We need the plate that ties a travelling robot's two rail saddles together. Origin: its centre, on the underside.

- Below, saddles 90 wide, 315 long and 50 high at x = ±157.5. M6 × 60 screws pass through them into guide-block threads 8 deep, at 17.5 either side of x = ±157.5 and of y = ±105.
- Below, the drive's bracket at x = -104: M6 threads at y = 77, 105, 133, and 6 mm pins at y = 91 and 119.
- Below, a cable-chain tongue: M5 threads at x = 25 and 75, y = ±90.
- Above, a flat robot plate, 315 × 270, held by M8 screws at (±90, ±67.5) and (0, ±112.5).

The robot tips it with 330 Nm at work, and with up to 730 Nm when a power cut drops its brakes; the moving mass is 68 kg. Indoors, people nearby. 3,000 a year.

The plate is 405 × 315 mm, so it covers both saddles to their outer edges. I cut it from 12 mm 6061-T6 tooling plate, which comes flat enough for the saddles and the robot plate, and black anodise it.

Taken alone across the 315 mm between saddles, it sees 165 Nm from tipping, or 365 Nm in a power cut, and 68 × 9.81 × 0.315 / 4 = 53 Nm from weight. At the middle, less two M8 holes, that gives about 30 MPa at work and 58 MPa in a power cut, a quarter of the alloy's 240 MPa yield strength.

All heads must lie below the top face, because the robot plate covers many of them. The block screws' counterbores are 8.5 deep. That leaves 3.5 mm under the head, and an M6 × 60 then reaches 6.5 mm into the block. The M8 holes are tapped right through. Two reamed holes take the bracket's pins as a press fit, so the drive returns to its place after service. Corners have a 6 mm radius and the edges a 0.5 mm chamfer for hands.

The model, in CadQuery:

```python
"""Carriage plate."""

import cadquery as cq

SEAT = 0.02
EDGE_BREAK = 0.5  # on the cut edges of bed and carriage
CLEAR = {2: 2.4, 3: 3.4, 4: 4.5, 5: 5.5, 6: 6.6, 8: 9}
BEAM_X = 157.5
BLOCK_HOLES = 35
BLOCK_Y = 105
CARRIAGE_W, CARRIAGE_LENGTH, CARRIAGE_T = 405, 315, 12
ROBOT_PLATE_GRID = 45
SERVO_Y = 105
MOUNT_X = -110
MOUNT_T = 12
MOUNT_SCREWS = 28
MOUNT_PIN = 6
CHAIN_X = 50
TONGUE_SCREWS = (50, 180)

SADDLE_BOLTS = [
    (side * BEAM_X + x * BLOCK_HOLES / 2, way * BLOCK_Y + y * BLOCK_HOLES / 2)
    for side in (-1, 1)
    for way in (-1, 1)
    for x in (-1, 1)
    for y in (-1, 1)
]
PLATE_BOLTS = [(x * 2 * ROBOT_PLATE_GRID, y * 1.5 * ROBOT_PLATE_GRID) for x in (-1, 1) for y in (-1, 1)] + [(0, y * 2.5 * ROBOT_PLATE_GRID) for y in (-1, 1)]
MOUNT_BOLTS = [(MOUNT_X + MOUNT_T / 2, SERVO_Y + y * MOUNT_SCREWS) for y in (-1, 0, 1)]
CARRIAGE_PINS = [(MOUNT_X + MOUNT_T / 2, SERVO_Y + y * MOUNT_SCREWS / 2) for y in (-1, 1)]
TONGUE_BOLTS = [(CHAIN_X + x * TONGUE_SCREWS[0] / 2, y * TONGUE_SCREWS[1] / 2) for x in (-1, 1) for y in (-1, 1)]

plate = (
    cq.Workplane("XY")
    .box(CARRIAGE_W, CARRIAGE_LENGTH, CARRIAGE_T, centered=(True, True, False))
    .edges("|Z")
    .fillet(6)
    .faces("<Z")
    .edges()
    .chamfer(EDGE_BREAK)
)

# The top's chamfer takes in the mouths of the saddle bolts' counterbores
plate = (
    plate.faces(">Z")
    .workplane(origin=(0, 0, 0))
    .pushPoints(SADDLE_BOLTS)
    .cboreHole(CLEAR[6], 11, 8.5)
    .faces(">Z")
    .edges()
    .chamfer(EDGE_BREAK)
)

plate = (
    plate.faces(">Z")
    .workplane(origin=(0, 0, 0))
    .pushPoints(MOUNT_BOLTS)
    .cboreHole(CLEAR[6], 11, 6.5)
    .pushPoints(TONGUE_BOLTS)
    .cboreHole(CLEAR[5], 9.5, 6.5)
    .pushPoints(PLATE_BOLTS)
    .hole(8)
    .pushPoints(CARRIAGE_PINS)
    .hole(MOUNT_PIN - SEAT)
)

result = plate
```
